Half of a split bracket: it grips a pan servo and carries the fixed horn of a tilt servo. 100,000 a year, damp air.

- **Datum:** split plane y 0, positive outward, to the right; x forward from mid-bracket; z up from its underside.
- **Pan servo, shaft down:** case 22.8 x 12.2 mm, centred at x -0.5, y 0, up to z 21.4. Ears 32.3 mm long, z 1.9 to 4.4.
- **Opposite half:** at x ±15, z 6.8, sockets 3.1 mm wide, down to y -1.8. Through them come 2 x 14 mm screws, heads seated at y -7.8.
- **Tilt axis:** along y at x 23.2, z 25.5.
- **Tilt horn:** outer face y 19, 1.5 mm thick; 7 mm hub reaches in to y 14.8. Its arm points back 12.4 mm to a 2 mm tip radius. Two 1.4 x 3 mm screws from inside, 6.6 and 10.6 mm from the axis.
- **Turning parts:** tilt servo up to y 14.3; camera plate 6.3 mm from the axis.
- **Load:** 0.18 N m on either axis.

Everything this half holds can be formed by steel moving along y: the ear groove, the horn recess, the hub bore and the screw holes. It is therefore a straight-pull injection moulding without slides, in PA6, which takes thread-forming screws.

The split face stops 0.15 mm short of the split plane. The screws then press the groove's ends on the servo's ears and two jaws on its case, before the halves can meet. Spigots of 2.9 mm enter the opposite sockets and contain the pilot holes.

The tilt horn lies in a teardrop rim. A 7.1 mm bore centres its hub, and a bead on each side of the tip takes the torque: 0.18 / 0.0122 = 15 N. The horn screws' heads are sunk into the arm's inner face, which stands at y 14.7, 0.4 mm clear of the turning servo.

The arm is 2 mm thick with a window. If its front column, about 5.5 mm wide, took all the torque, it would see 180 / (2 × 5.5² / 6) = 18 MPa. The nose radius of 4.9 mm passes under the camera plate.

CAD program (CadQuery, mm):

```python
"""Horn half, drawn toward -y: y here is the brief's y with its sign reversed; x and z are the brief's."""

import math
import cadquery as cq

DRAFT, FINE_DRAFT, SHUT_DRAFT = 1, 0.6, 3  # walls; seats and bores; faces beside which steel shuts on steel
EDGE_R, ROOT_R, LEAD_IN = 0.4, 0.5, 0.3
MARK_D, MARK_DEPTH = 3.6, 0.1  # seats of the ejector pins
BEAD_R, CRUSH = 0.4, 0.05  # crush beads, and how far each stands into what it grips
HORN_SCREW = (1.4, 3)
HORN_SCREW_TIP = 0.2
PILOT_D = 1.6
SMALL_CLEAR_D, SMALL_HEAD_ROOM_D = 1.7, 3  # wider than a horn can move in its pocket: its screws only hold it down
SERVO_L = 22.8
SERVO_W = 12.2
SERVO_R = 0.8
EARS_L = 32.3
EAR_T = 2.5
SPLINE_TOP = 13.8
HORN_T = 1.5
HUB_D = 7
HORN_SINK = 0.8
HORN_WEB = 0.9
HORN_FIRST = 4.6
HORN_PITCH = 2
HORN_HOLES = [HORN_FIRST + k * HORN_PITCH for k in range(5)]
ARM_HORN_L, ARM_HORN_TIP_R = 12.4, 2
HORN_PLAY, HUB_PLAY = 0.15, 0.05  # a side: round the arms, where beads take it up, and round the arm horn's hub
HORN_SEAT = HORN_SCREW[1] - HORN_T - HORN_SCREW_TIP  # wall under the head of each horn screw
HORN_FACE = SPLINE_TOP + HORN_WEB + HORN_SINK  # above the servo's ears
POCKET_Z = 3.4
BOX_Z, BOX_L, BOX_Y, BOX_R, BOX_WALL = 14.5, 37, 9.6, 2, 2.2
SEAM = 0.3  # stays open: the halves close on the pan servo, not on each other
SHELF_UNDER, SHELF_TOP, BEVEL_L, BEVEL_H = 7.1, 9.3, 2.4, 1.2
ARM_T = 2
HORN_ARM_Y = 16.7
SHOULDER_W, SHOULDER_Z, CREASE_Z, INNER_SHOULDER_W, INNER_CREASE_Z = 4.6, 7.2, 11.5, 2.4, 11.9
PIVOT_X, PIVOT_Z, NOSE_R, SERVO_X = 23.2, 25.5, 4.9, -0.5
STRUT_FOOT_Z, STRUT_HEAD = 9.3, (8.6, 29)
WINDOW_X, WINDOW_Z, WINDOW_R = (-4.2, 7.6, 12.7), (12.1, 21.4), 1
GUSSET_X, GUSSET_T, GUSSET_Z = 7.1, 1.3, 4.4
SERVO_PLAY, EAR_PLAY, EAR_END_PLAY, JAW_X, JAW_L = 0.5, 0.25, 0.2, 8.6, 4
EAR_BEAD_X, EAR_BEAD_FROM = 14.2, 2  # beads that lay the pan servo's ears against the roofs of their grooves
BRACKET_SCREW_X = 15
BRACKET_SCREW_Z = 6.8
SPIGOT_D = 2.9
SPIGOT_L = 1.2
PILOT_DEPTH = 7.8
RIM_T, RIM_H = 0.75, 2.3
POST_MARK = (15.5, 17)
PAN_EARS_Z = POCKET_Z + HORN_FACE - BOX_Z
HORN_Y = HORN_ARM_Y + RIM_H


def slope(degrees):
    return math.tan(math.radians(degrees))


def polar(radius, degrees, centre=(0, 0)):
    return (centre[0] + radius * math.cos(math.radians(degrees)), centre[1] + radius * math.sin(math.radians(degrees)))


def touch(point, centre, radius, hand):
    """Where a line from the point touches the circle; hand 1 takes the side counter-clockwise from the point."""
    dx, dy = point[0] - centre[0], point[1] - centre[1]
    return polar(radius, math.degrees(math.atan2(dy, dx) + hand * math.acos(radius / math.hypot(dx, dy))), centre)


def near(x, y):
    return cq.selectors.NearestToPointSelector((x, y, 0))


def cone(place, y, r1, r2, height):
    """A cone that runs toward -y from the place (x, z), at a distance y from the seam."""
    return cq.Solid.makeCone(r1, r2, height, cq.Vector(place[0], -y, place[1]), cq.Vector(0, -1, 0))


def core_pin(place, y, d, depth, from_far=False, draft=FINE_DRAFT):
    """The tool for a drafted hole. It is d across at the pin's tip; the pin enters at the place, or from the far end."""
    radii = (d / 2 + depth * slope(draft), d / 2)
    return cone(place, y, *(radii[::-1] if from_far else radii), depth)


def bead(place, y, height):
    """A drafted crush bead that stands on the place, with a lead-in at its top."""
    ramp = height - 2 * LEAD_IN
    return (
        cq.Workplane("XY", origin=(place[0], -y, place[1]))
        .polyline([(0, 0), (BEAD_R, 0), (BEAD_R - ramp * slope(FINE_DRAFT), -ramp), (BEAD_R / 4, -height), (0, -height)])
        .close()
        .revolve(360, (0, 0, 0), (0, 1, 0))
    )


def teardrop(y, grow=0.0):
    """Outline of the arm horn, pointing to -x, grown all round."""
    big, small, tip = HUB_D / 2 + grow, ARM_HORN_TIP_R + grow, (-ARM_HORN_L, 0)
    angle = 90 + math.degrees(math.asin((big - small) / ARM_HORN_L))
    return (
        cq.Workplane("XZ", origin=(PIVOT_X, -y, PIVOT_Z))
        .moveTo(*polar(big, -angle))
        .threePointArc((big, 0), polar(big, angle))
        .lineTo(*polar(small, angle, tip))
        .threePointArc(polar(small, 180, tip), polar(small, -angle, tip))
        .close()
    )


BRACKET_SCREWS = [(x, BRACKET_SCREW_Z) for x in (-BRACKET_SCREW_X, BRACKET_SCREW_X)]
ARM_SCREWS = [(PIVOT_X - r, PIVOT_Z) for r in (HORN_HOLES[1], HORN_HOLES[3])]


def trough(arm_y, reach=40):
    """The room above the shelf and inside the arm; it falls away over the shelf's rear edge as a bevel."""
    inner = arm_y - ARM_T
    foot = inner - INNER_SHOULDER_W
    section = (
        cq.Sketch()
        .polygon([
            (0, SHELF_TOP),
            (0, 2 * reach),
            (-inner, 2 * reach),
            (-inner, INNER_CREASE_Z),
            (-foot, SHELF_TOP + foot * slope(SHUT_DRAFT)),
            (0, SHELF_TOP),
        ])
        .vertices(near(-foot, SHELF_TOP))
        .fillet(2 * ROOT_R)
    )
    room = cq.Workplane("YZ", origin=(BEVEL_L - BOX_L / 2, 0, 0)).placeSketch(section).extrude(2 * reach)
    fall = cq.Vector(-BEVEL_L, 0, -BEVEL_H).normalized() * reach
    return room.union(cq.Solid.extrudeLinear(room.faces("<X").wires().val(), [], fall))


def servo_room():
    """Window, hollow and ear grooves of one half. The bracket screws press the grooves' ends on the edges of the servo's ears,
    below the screws, and two jaws in the shelf's window on the ends of its case, above them."""
    flank, wide = SERVO_W / 2, (SERVO_W + SERVO_PLAY) / 2
    low, high = PAN_EARS_Z - EAR_T - EAR_PLAY, PAN_EARS_Z + flank * slope(FINE_DRAFT)
    room = (
        cq.Workplane("XZ", origin=(SERVO_X, 0, CREASE_Z / 2 - SERVO_PLAY))
        .rect(SERVO_L + SERVO_PLAY + 2 * wide * slope(SHUT_DRAFT), CREASE_Z)
        .extrude(wide, taper=SHUT_DRAFT)
        .faces("<Y")
        .edges("<X or >X")
        .fillet(SERVO_R)
    )
    jaws = (
        cq.Workplane("XZ", origin=(SERVO_X, -wide, SHELF_TOP))
        .pushPoints([(-JAW_X, 0), (JAW_X, 0)])
        .rect(JAW_L, CREASE_Z - SHELF_UNDER + 2 * ROOT_R)
        .extrude(flank - wide, taper=SHUT_DRAFT)
    )
    hollow = (
        cq.Workplane("XZ", origin=(SERVO_X, 0, (low + SHELF_UNDER) / 2))
        .rect(SERVO_L, SHELF_UNDER - low)
        .extrude(BOX_Y - BOX_WALL, taper=FINE_DRAFT)
    )
    # grooves, with a lead-in all round
    grooves = (
        cq.Workplane("XZ", origin=(SERVO_X, 0, (low + high) / 2))
        .rect(EARS_L + EAR_END_PLAY + 2 * flank * slope(FINE_DRAFT), high - low)
        .extrude(flank, taper=FINE_DRAFT)
    )
    mouth = SEAM / 2 + LEAD_IN
    mouth_h = high - low + 1.5 * mouth
    lead_in = (
        cq.Workplane("XZ", origin=(SERVO_X, 0, high + mouth / 2 - mouth_h / 2))
        .rect(EARS_L + EAR_END_PLAY + 2 * mouth, mouth_h)
        .extrude(2 * mouth, taper=40)
    )
    room = room.cut(jaws).union(hollow).union(grooves).union(lead_in)
    for x in (SERVO_X - EAR_BEAD_X, SERVO_X + EAR_BEAD_X):
        place = (x, PAN_EARS_Z - EAR_T + CRUSH - BEAD_R)
        room = room.cut(cone(place, EAR_BEAD_FROM, BEAD_R / 4, BEAD_R, flank - EAR_BEAD_FROM))
    return room


def gussets(shoulder):
    """Two drafted webs between the servo box and the underside of the shelf."""
    wedge = (
        cq.Workplane("YZ")
        .polyline([(-BOX_Y, GUSSET_Z), (-BOX_Y, SHOULDER_Z), (-shoulder, SHOULDER_Z)])
        .close()
        .extrude(BOX_L, both=True)
    )
    return (
        cq.Workplane("XZ", origin=(0, -BOX_Y, SHOULDER_Z))
        .pushPoints([(-GUSSET_X, 0), (GUSSET_X, 0)])
        .rect(GUSSET_T, 2 * SHOULDER_Z)
        .extrude(shoulder - BOX_Y, taper=DRAFT)
        .intersect(wedge)
    )


def bracket_half(arm_y):
    """What both halves share: half of the servo box, the shelf, the shoulder and the open arm."""
    end, pivot = BOX_L / 2, (PIVOT_X, PIVOT_Z)
    chin, brow, shoulder = PIVOT_Z - NOSE_R, touch(STRUT_HEAD, pivot, NOSE_R, -1), arm_y - SHOULDER_W
    side = (
        cq.Sketch()
        .segment(brow, STRUT_HEAD)
        .segment(STRUT_HEAD, (-end, STRUT_FOOT_Z))
        .segment((-end, STRUT_FOOT_Z), (-end, 0))
        .segment((-end, 0), (end, 0))
        .segment((end, 0), (end, chin))
        .segment((end, chin), (PIVOT_X, chin))
        .arc((PIVOT_X, chin), (PIVOT_X + NOSE_R, PIVOT_Z), brow)
        .assemble()
        .vertices(near(-end, 0) + near(end, 0) + near(*STRUT_HEAD))
        .fillet(BOX_R)
        .reset()
        .vertices(near(end, chin))
        .fillet(WINDOW_R)
    )
    half = (
        cq.Workplane("XZ", origin=(0, -SEAM / 2, 0))
        .placeSketch(side)
        .extrude(arm_y - SEAM / 2, taper=DRAFT)
        .cut(trough(arm_y))
    )
    # step back from the arm to the box
    step = (
        cq.Sketch()
        .polygon([
            (-BOX_Y, -1),
            (-BOX_Y, SHELF_UNDER),
            (-shoulder, SHOULDER_Z),
            (-arm_y, CREASE_Z),
            (-arm_y, -1),
            (-BOX_Y, -1),
        ])
        .vertices(near(-BOX_Y, SHELF_UNDER))
        .fillet(ROOT_R)
    )
    half = half.cut(cq.Workplane("YZ").placeSketch(step).extrude(BOX_L, both=True))
    window = (
        cq.Sketch()
        .polygon([
            (WINDOW_X[0], WINDOW_Z[0]),
            (WINDOW_X[2], WINDOW_Z[0]),
            (WINDOW_X[2], WINDOW_Z[1]),
            (WINDOW_X[1], WINDOW_Z[1]),
            (WINDOW_X[0], WINDOW_Z[0]),
        ])
        .vertices()
        .fillet(WINDOW_R)
    )
    half = half.cut(cq.Workplane("XZ", origin=(0, -arm_y, 0)).placeSketch(window).extrude(-ARM_T, taper=DRAFT))
    # soften the outer edges of the arm and of the box
    half = half.faces("<Y").edges().filter(lambda e: e.Center().z > CREASE_Z + 0.1).fillet(EDGE_R)
    half = (
        half.faces("|Y")
        .filter(lambda f: abs(f.Center().y + BOX_Y) < 0.01)
        .edges()
        .filter(lambda e: e.Center().z < GUSSET_Z)
        .fillet(EDGE_R)
    )
    return half.union(gussets(shoulder)).cut(servo_room())


half = bracket_half(HORN_ARM_Y)

# rim and recess for the arm horn, bore for its hub
half = half.union(teardrop(HORN_ARM_Y - EDGE_R, HORN_PLAY + RIM_T).extrude(RIM_H + EDGE_R, taper=DRAFT))
half = half.faces("<Y").edges().fillet(LEAD_IN)
half = half.cut(teardrop(HORN_Y, HORN_PLAY + HORN_T * slope(DRAFT)).extrude(-HORN_T, taper=DRAFT))

# the bore centres the hub, and a bead at each flank of the horn's tip takes the torque
floor = HORN_Y - HORN_T
for angle in (-100, 100):
    place = polar(ARM_HORN_TIP_R + BEAD_R - CRUSH, angle, (PIVOT_X - ARM_HORN_L, PIVOT_Z))
    half = half.union(bead(place, floor, HORN_T - EDGE_R / 2))
inner = HORN_ARM_Y - ARM_T
wall = floor - inner
half = half.cut(core_pin((PIVOT_X, PIVOT_Z), inner, HUB_D + 2 * HUB_PLAY, wall, from_far=True))

# horn screws, sunk into the inner face so that the tilt servo passes over them
for place in ARM_SCREWS:
    half = half.cut(core_pin(place, inner, SMALL_CLEAR_D, wall))
    half = half.cut(core_pin(place, inner, SMALL_HEAD_ROOM_D, wall - HORN_SEAT, draft=DRAFT))
half = half.cut(core_pin(POST_MARK, inner, MARK_D, MARK_DEPTH, draft=SHUT_DRAFT))

# spigots that set the halves to each other, with the pilot holes of the bracket screws
run = SPIGOT_L + SEAM / 2
for place in BRACKET_SCREWS:
    half = half.union(cone(place, -SPIGOT_L, SPIGOT_D / 2 - run * slope(FINE_DRAFT), SPIGOT_D / 2, run))
half = half.faces(">Y").edges().chamfer(LEAD_IN)
run = SPIGOT_L + PILOT_DEPTH
for place in BRACKET_SCREWS:
    half = half.cut(core_pin(place, -SPIGOT_L, PILOT_D - run * slope(FINE_DRAFT), run))

result = half
```
